- Closes the back of a robot hand's wrist and carries its bench-test connector.
- Datum: wrist axis; heights from the hand's mounting face; depth measured backward from the plane where this cover meets the palm-side shell.
- That shell's half width there: 25.2 mm at height 7.5, 26.4 at 15, 24.4 at 38 and 33.6 at 52.5.
- Below: a ring of 49.3 mm diameter, top at height 7.5. Above: the back cover, 15 mm deep, whose edge runs from height 52.8 at the meeting plane to 52.6 at the back.
- Inside: a frame plate whose back lies 1 mm deep, with two 2.4 mm through holes 6 mm either side of the middle at height 39, open to a driver from the palm side. Its foot reaches 11 mm deep up to height 20.4, and two ribs, 9.5 to 13 mm either side of the middle, are as deep up to height 40.
- Connector: GX12, M12 x 1, at height 24, facing backward; 15 mm flange, nut 14 mm across flats, 6 mm of thread behind the flange.
- Plugged by hand; dry rooms, up to 40 °C.
- 1,000 a year.

The wrist's back slopes from 25 mm deep at the ring to 15 mm at the top, but the connector needs a flat seat. I raise a round boss of 18 mm with its face 22.4 mm deep and blend it into the skin with a 4 mm radius. Its panel is 2.4 mm thick, so panel and 2 mm nut use 4.4 of the 6 mm of thread. The hole is 12.2 mm.

A curved shell like this suits injection moulding in PC-ABS, with 1.4 mm walls. Away from the meeting plane the sides lean in and the ends lean out, so the mould opens straight if its core forms the ends along with the inside.

Two bosses stand on the frame plate over its holes. Thread-forming 2.2 mm screws enter them from the palm side. The holes are 12 mm deep and stop short of the outer skin, so no screw shows on the back.

CAD program (CadQuery, mm):

```python
"""Wrist cover."""

import math
import cadquery as cq

RING_H = 7.5
SHELL_WALL = 1.4
SEAM_H = 52.5
# height, half width, back, palm, fullness of the palm side, fullness of the back
HAND_ROWS = [(7.5, 25.2, -25, 25.2, 2, 2), (10, 26.1, -24.7, 26, 2, 2), (15, 26.4, -22, 26, 2, 2.2), (22, 26, -18.2, 25, 2, 2.6),
             (30, 25, -16.3, 23.2, 2.1, 3), (38, 24.4, -15.3, 22, 2.4, 3.4), (43, 25.6, -15, 22, 3, 3.7), (47.5, 29.4, -15, 22.6, 3.9, 4.1),
             (52.5, 33.6, -15, 23.3, 5, 4.7), (58, 35.4, -15, 23.5, 6.4, 5.4), (70, 36.6, -15, 23.5, 6.4, 5.5), (84, 37.5, -15, 20.5, 6, 5.5),
             (98, 38.3, -15, 15.8, 6, 5.5), (110, 38.9, -14.9, 14, 6, 5.5), (120, 39.3, -14.6, 13.6, 6, 5.5), (128, 38.7, -13.8, 13.2, 6, 5.7),
             (137, 37.6, -11.7, 13, 6, 6)]
WRIST_SCREWS = [(-6, 39), (6, 39)]
SOCKET_H, SOCKET_FACE, SOCKET_BOSS, SOCKET_PANEL, SOCKET_BLEND = 24, -22.4, 18, 2.4, 4
FRAME_BACK = -1

SPANS, DRAFT = 14, math.tan(math.radians(1.5))


def half_section(h, half, high, fullness):
    """Half a superellipse at the height h, from +half over `high` to -half; it leans in from its widest line by the draft."""
    lean = DRAFT * abs(high)
    turns = [k * math.pi / 400 for k in range(401)]
    rise = [abs(math.sin(t)) ** (2 / fullness) if 0 < k < 400 else 0 for k, t in enumerate(turns)]
    fine = [cq.Vector((half - lean * r) * math.copysign(abs(math.cos(t)) ** (2 / fullness), math.cos(t)), high * r, h) for t, r in zip(turns, rise)]
    run = [0]
    for a, b in zip(fine, fine[1:]):
        run.append(run[-1] + (b - a).Length)
    points, i = [fine[0]], 0
    for k in range(1, SPANS):
        s = run[-1] * k / SPANS
        while run[i + 1] <= s:
            i += 1
        points.append(fine[i] + (fine[i + 1] - fine[i]) * ((s - run[i]) / (run[i + 1] - run[i])))
    points.append(fine[-1])
    ways = [cq.Vector(-lean, way * high, 0).normalized() * (run[-1] / SPANS) for way in (1, -1)]
    return cq.Edge.makeSpline(points, tangents=ways, parameters=list(range(SPANS + 1)), scale=False)


def even(rows, count):
    """Rows at even steps, on curves that pass through the given ones and never overshoot them."""
    steps = [math.hypot(b[0] - a[0], max(abs(v - u) for u, v in zip(a[1:4], b[1:4]))) for a, b in zip(rows, rows[1:])]
    rates = [[(v - u) / h for u, v in zip(a, b)] for a, b, h in zip(rows, rows[1:], steps)]
    slopes = [rates[0], *([2 * p * q / (p + q) if p * q > 0 else 0 for p, q in zip(a, b)] for a, b in zip(rates, rates[1:])), rates[-1]]
    out = []
    for i in range(count):
        s, k = i * sum(steps) / (count - 1), 0
        while k < len(steps) - 1 and s > steps[k]:
            s, k = s - steps[k], k + 1
        t, h = s / steps[k], steps[k]
        out.append([(1 + 2 * t) * (1 - t) ** 2 * a + t * (1 - t) ** 2 * h * p + t * t * (3 - 2 * t) * b + t * t * (t - 1) * h * q
                    for a, b, p, q in zip(rows[k], rows[k + 1], slopes[k], slopes[k + 1])])
    return out


def hand_skin(inset=0):
    """Wrist and palm, `inset` under their skin."""
    rows = []
    for k, row in enumerate(HAND_ROWS):
        a, b = HAND_ROWS[max(k - 1, 0)], HAND_ROWS[min(k + 1, len(HAND_ROWS) - 1)]
        sides = [row[i] + way * inset * math.hypot(1, (b[i] - a[i]) / (b[0] - a[0])) for i, way in ((1, -1), (2, 1), (3, -1))]
        rows.append([row[0], *sides, *row[4:]])
    rows[0][0] -= inset / 2
    rows[-1][0] += inset / 2
    return cq.Solid.makeLoft([cq.Wire.assembleEdges([half_section(h, half, palm, above), half_section(h, half, back, below)])
                              for h, half, back, palm, above, below in even(rows, 44)])


SEAM_DRAFT = 0.012


def back_band(low, high):
    """The room behind the parting between two heights; its ends are drafted."""
    lean = 30 * SEAM_DRAFT
    return (
        cq.Workplane("YZ", origin=(-50, 0, 0))
        .polyline([(0, low + lean), (0, high - lean), (-30, high), (-30, low)])
        .close()
        .extrude(100)
    )


def socket_boss(inset=0):
    """A flared boss about y, `inset` under its skin."""
    top, face = SOCKET_BOSS / 2 - inset * 0.3, SOCKET_PANEL if inset else 0
    rim, waist, flare = cq.Vector(top, face), cq.Vector(top + 1.5, face + 4.4), cq.Vector(top + 6.5, face + 9.5)
    side, slope = (waist - rim).normalized(), (flare - waist).normalized()

    # lengths that the rounded corners take from their sides
    rim_leg = (0.4 if inset else 1) * math.tan(cq.Vector(1, 0).getAngle(side) / 2)
    waist_leg = 4 * math.tan(side.getAngle(slope) / 2)
    rim_end = rim + side * rim_leg
    waist_start, waist_end = waist - side * waist_leg, waist + slope * waist_leg

    plane = cq.Plane(origin=(0, SOCKET_FACE, SOCKET_H), xDir=(0, 0, -1), normal=(1, 0, 0))
    return (
        cq.Workplane(plane)
        .moveTo(0, face)
        .lineTo(top - rim_leg, face)
        .tangentArcPoint((rim_end.x, rim_end.y), relative=False)
        .lineTo(waist_start.x, waist_start.y)
        .tangentArcPoint((waist_end.x, waist_end.y), relative=False)
        .lineTo(flare.x, flare.y)
        .lineTo(0, flare.y)
        .close()
        .revolve(360, (0, 0, 0), (0, 1, 0))
    )


def wrist_skin(inset=0):
    """The hand with the socket's boss blended into it."""
    around_boss = cq.selectors.BoxSelector(
        (-SOCKET_BOSS, SOCKET_FACE - 5, SOCKET_H - SOCKET_BOSS),
        (SOCKET_BOSS, 0, SOCKET_H + SOCKET_BOSS),
        boundingbox=True,
    )
    return (
        cq.Workplane(obj=hand_skin(inset))
        .union(socket_boss(inset))
        .edges("%BSPLINE")
        .edges(around_boss)
        .fillet(SOCKET_BLEND + inset)
    )


def cone_y(at, y0, y1, d0, d1):
    """A drafted round boss or hole along y."""
    return cq.Solid.makeCone(d0 / 2, d1 / 2, abs(y1 - y0), cq.Vector(at[0], y0, at[1]), cq.Vector(0, y1 - y0, 0))


def make_wrist_cover():
    room = wrist_skin(SHELL_WALL)
    for at in WRIST_SCREWS:
        room = room.cut(cone_y(at, FRAME_BACK, -18, 4.4, 4.8))

    # panel hole of a GX12 socket
    panel_hole = cq.Workplane("XZ", origin=(0, SOCKET_FACE - 1, SOCKET_H)).circle(12.2 / 2).extrude(-4)

    part = wrist_skin().intersect(back_band(RING_H + 0.05, SEAM_H - 0.15)).cut(room).cut(panel_hole)
    for at in WRIST_SCREWS:
        part = part.cut(cone_y(at, FRAME_BACK, FRAME_BACK - 12, 1.85, 1.6))
    return part


result = make_wrist_cover()
```
